A cable chain hangs beside a robot's column and feeds the lift carriage. Its moving end has to be held behind the carriage's side plate.

All positions are from the rear edge of that plate's outer face, at one level.

- Side plate: aluminium, 20 mm thick, with M6 threads 20 and 65 mm in front of its rear edge.
- Chain end: a flat tongue that faces the column's front. Its seat lies 75 mm behind the edge, and its M5 screws stand 25 and 97 mm out from the plate's face. The chain is 100 mm wide.
- The nuts behind the tongue must be reachable.
- Load: chain and cables of up to 5 kg, stopped at 6 m/s², so 80 N vertically.
- The lift runs two shifts a day.
- 40 a year.

Two faces at right angles are wanted, one on the plate and one for the chain, so a single fold does it: 4 mm S235, cut by laser, bent once and zinc-plated.

The long leg is 155 mm. It lies on the side plate and reaches 75 mm past its edge, with two 6.6 mm holes for the M6 screws. The other leg stands out 116 mm and carries the chain's tongue on its rear face, through two 5.5 mm holes 72 mm apart. Its front stays open for the nuts.

Both legs are 80 mm high. The 80 N acts about 118 mm behind the middle of the two M6 screws: 9.4 N m, or some 210 N on each at 45 mm spacing, and with the 40 N that each bears directly, 250 N on the rear one. It also twists the long leg with 80 x 61 = 4.9 N m, which makes about 11 MPa in 80 x 4 mm. That is low enough for a load that changes all day.

The part in OpenSCAD (millimetres):

```openscad
// Cheek chain bracket; the cheek is the carriage's side plate.
//
// x = 0 is the chain's seat, 75 mm behind the plate's rear edge, and x runs forward.
// z = 0 is the plate's outer face, and z runs out from it; y is vertical, with the screws at y = 0.

$fn = 96;
eps = 0.01;

CLEAR_5 = 5.5;
CLEAR_6 = 6.6;
COLUMN_Y = 350;
RAIL_35_TOP = 55;
BED_T = 4;
CHEEK_T = 20;
CHEEK_Y = COLUMN_Y + BED_T + RAIL_35_TOP;
Z_CARRIER_R = 110;
Z_CARRIER_W = 100;
Z_CARRIER_AT = [-310, 490, 1530];
TONGUE_EDGE = 14;
Z_BRACKET_T = 4;
Z_BRACKET_H = 80;
Z_MOVING_SCREWS = [-105, -60];
SIDES = [-1, 1];

function bend_radius(t) = 1.5 * t;

wall_x = Z_CARRIER_AT[0] + Z_CARRIER_R;
screws = Z_MOVING_SCREWS;
base_y = CHEEK_Y + CHEEK_T;

t = Z_BRACKET_T;
lane = Z_CARRIER_AT[1] - base_y;
length = screws[1] + 15 - wall_x;
height = lane + Z_CARRIER_W / 2 + 5;

// Rectangle from the origin, with its lower left corner rounded.
module rounded_corner(x, y, r) {
    hull() {
        translate([r, r]) circle(r);
        polygon([[x, 0], [x, y], [0, y]]);
    }
}

// Bent sheet: a floor on z = 0, and a wall folded up from it at x = 0.
module pan(length, width, height, t) {
    radius = bend_radius(t);
    rotate([90, 0, 0])
        linear_extrude(width, center = true)
            difference() {
                rounded_corner(length, height, radius + t);
                translate([t, t]) rounded_corner(length, height, radius);
            }
}

difference() {
    pan(length, Z_BRACKET_H, height, t);

    for (x = screws)
        translate([x - wall_x, 0, -eps])
            cylinder(d = CLEAR_6, h = t + 2 * eps);

    // Screw places at one end of the cable chain
    for (s = SIDES)
        translate([-eps, 0, lane + s * (Z_CARRIER_W / 2 - TONGUE_EDGE)])
            rotate([0, 90, 0])
                cylinder(d = CLEAR_5, h = t + 2 * eps);
}
```
